This cover closes the front of a lobby robot's base between skirt and waist band; 500 a year. Heights are from the floor, y from the base's middle, forward negative. The skirt's outline at 250 mm, where it ends, is 517 mm wide with its front at y = −263, corners of 126 mm radius and walls leaning in 1.2°. In front of y = −70, though, its outer wall stops at 216 mm: a lidar looks out through the slot between there and the cover, which must stay open. The band's underside rises 23° rearward from 381 mm at y = −260; its supports reach x = ±219. A rear cover begins at y = −118. Side brackets, which slotted feet set against the wall, have M4 threads at y = −128, 277 and 391 mm high. Three pairs of ultrasonic transducers, 26 mm apart in sleeves for 18 mm holes, look out at 272 mm: ahead, and 35° round each corner. The rest of the frame leaves 7 mm for the wall. Service staff must remove it without lifting the band. Expect kicks and wet cloths.

At 500 a year a large injection mould is hard to pay for, so the cover is vacuum formed in ABS. Front and rear come from one tool as a ring, which is sawn apart, routed, drilled in a jig and painted. The 1.2° lean serves as draft. The wall is 3 mm nominal; where forming leaves it thicker, the frame's 7 mm of room takes it, and the side brackets move in on their slots by up to 2.5 mm.

The top turns inward as a ledge parallel to the band, half a millimetre under it, with a 6 mm rounded edge. The ledge only tucks under. Its opening is 446 mm wide, so it passes 4 mm outside the band's supports, and the cover slides off forward and down the slope with the band in place. It sinks into the lidar's slot as it goes, and has come 81 mm forward, past the skirt's full width, before its lower edge is down at 216 mm.

Four 4.5 mm holes near the rear edge take the screws. Six 18 mm holes take the sensors' sleeves.

The part in build123d (millimetres):

```python
"""Base cover front."""

import functools
import math
from build123d import *

def sin(degrees):
    return math.sin(math.radians(degrees))


def cos(degrees):
    return math.cos(math.radians(degrees))


def tan(degrees):
    return math.tan(math.radians(degrees))


def grid(across, along, x=0, y=0):
    """The corners of a rectangle about x, y."""
    return [(x + i * across / 2, y + j * along / 2) for i in SIDES for j in (-1, 1)]


def mirrored(*points):
    """Each point on the left and on the right."""
    return [(side * x, y) for side in SIDES for x, y in points]


SIDES = (1, -1)
CLEAR = {2.5: 2.9, 3: 3.4, 4: 4.5, 5: 5.5, 6: 6.6, 8: 9}  # clearance holes, ISO 273 medium
WALL = 3  # formed shells
BASE_W, BASE_L, BASE_R, BASE_DRAFT = 526, 534, 130, 1.2
CORNER_X, CORNER_Y = BASE_W / 2 - BASE_R, BASE_L / 2 - BASE_R
SKIRT_Z = 46
WAIST_Z = 252
SKIRT_TOP = WAIST_Z - 2  # the cover begins SEAM over this
SKIRT_SEAM, COVER_SEAM = -30, -118  # y where skirt and base cover part into a front and a rear, each of which comes off by itself
DOCK_Z = 120
DOOR_Y = 37
JAMB_PITCH = 20
JAMB_NUTS = grid(JAMB_PITCH, 114, y=DOOR_Y + 6)
JAMB_PLAY = 0.15
COVER_BRACKET_X = 88
COVER_BRACKET_NUT = [(0, JAMB_NUTS[0][1])]
BAND_Y = -260
BAND_Z = 381
BAND_SLOPE = 23
BAND = Plane((0, BAND_Y, BAND_Z), (1, 0, 0), (0, -sin(BAND_SLOPE), cos(BAND_SLOPE)))
COVER_Z, HUMP_BACK, HUMP_SIDE = (240, 546), 172, 8  # how far the hump has drawn in at its top
COVER_EDGE = 6
LEDGE_OPENING, LEDGE_OPENING_Y = (446, 296, 95), -92  # the cover's ledge lies outside the band's supports and only tucks under the band
SONAR_Z = 272
SONAR_PITCH = 26
SONAR_TURN = 35
SONAR_SIDE_Y = -72
SLEEVE_HOLE = 18
SEAM = 0.5
CASTER_H = 80
BOTTOM_T = 4
BOTTOM_TOP = CASTER_H + BOTTOM_T
DECK_T = 3
WAIST_TOP = WAIST_Z + DECK_T


def at(point, z=(0, 0, 1), x=None):
    """A place whose z points the given way."""
    return Plane(point, x_dir=x, z_dir=z).location


def drill(plane, points, diameter, depth=12):
    """Holes square to a plane, as deep to both sides of it."""
    with Locations(plane), Locations(*points):
        Cylinder(diameter / 2, 2 * depth, mode=Mode.SUBTRACT)


def drawn_in(z):
    """How far the draft has drawn the base's wall in at this height."""
    return (z - SKIRT_Z) * tan(BASE_DRAFT)


def on_corner(side, turn, z):
    """A place on the wall of a front corner of the base: z out of it and level, y up."""
    way = Vector(side * sin(turn), -cos(turn), 0)
    return at(Vector(side * CORNER_X, -CORNER_Y, z) + way * (BASE_R - drawn_in(z)), way, (cos(turn), side * sin(turn), 0))


def on_wall(turn, along, z):
    """Where a jamb, a bracket behind the wall, stands at this height: against the base's back wall (turn 0), its left (-90) or its right wall (90)."""
    return Rot(0, 0, turn) * Pos(along, (BASE_W - BASE_L) / 2 * bool(turn) + drawn_in(BOTTOM_TOP) - drawn_in(z), z)


DOCK = at((0, BASE_L / 2 - drawn_in(DOCK_Z), DOCK_Z), (0, cos(BASE_DRAFT), sin(BASE_DRAFT)), (-1, 0, 0))
JAMB_SKIN = Pos(0, 0, -BOTTOM_TOP) * DOCK  # the outer skin in front of a jamb
SKIRT_JAMBS = [on_wall(-90 * side, -side * SKIRT_SEAM, BOTTOM_TOP) for side in SIDES]
COVER_JAMBS = [on_wall(-90 * side, -side * COVER_SEAM, WAIST_TOP) * Pos(0, -JAMB_PLAY) for side in SIDES]
COVER_BRACKETS = [on_wall(0, side * COVER_BRACKET_X, WAIST_TOP) * Pos(0, -JAMB_PLAY) for side in SIDES]
SKIRT_SCREWS, COVER_SCREWS = ({front: [jamb * Pos(0, play) * JAMB_SKIN * Pos(x, y) for side, jamb in zip(SIDES, jambs) for x, y in JAMB_NUTS if (side * x < 0) == front] for front in (True, False)}
                              for jambs, play in ((SKIRT_JAMBS, 0), (COVER_JAMBS, JAMB_PLAY)))
COVER_SCREWS[False] += [bracket * Pos(0, JAMB_PLAY) * JAMB_SKIN * Pos(*COVER_BRACKET_NUT[0]) for bracket in COVER_BRACKETS]
SONARS = [at((0, drawn_in(SONAR_Z) - BASE_L / 2, SONAR_Z), (0, -1, 0), (1, 0, 0)), *(on_corner(side, SONAR_TURN, SONAR_Z) for side in SIDES),
          *(at((side * (BASE_W / 2 - drawn_in(SONAR_Z)), SONAR_SIDE_Y, SONAR_Z), (side, 0, 0), (0, side, 0)) for side in SIDES),
          at((0, BASE_L / 2 - drawn_in(SONAR_Z), SONAR_Z), (0, 1, 0), (-1, 0, 0))]
SONAR_CANS = mirrored((SONAR_PITCH / 2, 0))


def part_at(seam, front):
    """Keeps the front or the rear of the part at hand."""
    split(bisect_by=Plane.XZ.offset(-seam + (SEAM if front else -SEAM) / 2), keep=Keep.TOP if front else Keep.BOTTOM)


@functools.cache
def cover_body(wall=0):
    """The base cover as a solid: upright in front, a hump behind, and a sloping ledge on top."""
    with BuildPart() as body:
        low, high = COVER_Z
        for share in (k / 8 for k in range(9)):
            z, slope = low + share * (high - low), 4 * share ** 3 * HUMP_BACK / (high - low)
            inset, side, back = wall + drawn_in(z), share ** 8 * HUMP_SIDE, share ** 4 * HUMP_BACK + wall * (math.hypot(1, slope) - 1)
            with BuildSketch(Plane.XY.offset(z)), Locations((0, -back / 2)):
                RectangleRounded(BASE_W - 2 * (inset + side), BASE_L - 2 * inset - back, BASE_R - inset)
        loft()
        split(bisect_by=BAND.offset(-wall - SEAM), keep=Keep.BOTTOM)
        fillet(body.faces().filter_by(GeomType.PLANE).sort_by(Axis.Z)[-1].edges(), COVER_EDGE - wall)
    return body.part


def ledge_opening():
    with BuildSketch() as opening, Locations((0, LEDGE_OPENING_Y)):
        RectangleRounded(*LEDGE_OPENING)
    return opening.sketch


front = True

with BuildPart() as half:
    add(cover_body())
    split(bisect_by=Plane.XY.offset(SKIRT_TOP + SEAM))
    add(cover_body(WALL), mode=Mode.SUBTRACT)
    extrude(Plane.XY.offset(WAIST_Z) * ledge_opening(), 400, mode=Mode.SUBTRACT)
    part_at(COVER_SEAM, front)
    for screw in COVER_SCREWS[front]:
        drill(screw, [(0, 0)], CLEAR[4], 6)
    for sonar in SONARS[:3] if front else SONARS[3:]:
        drill(sonar, SONAR_CANS, SLEEVE_HOLE)

result = half.part
```
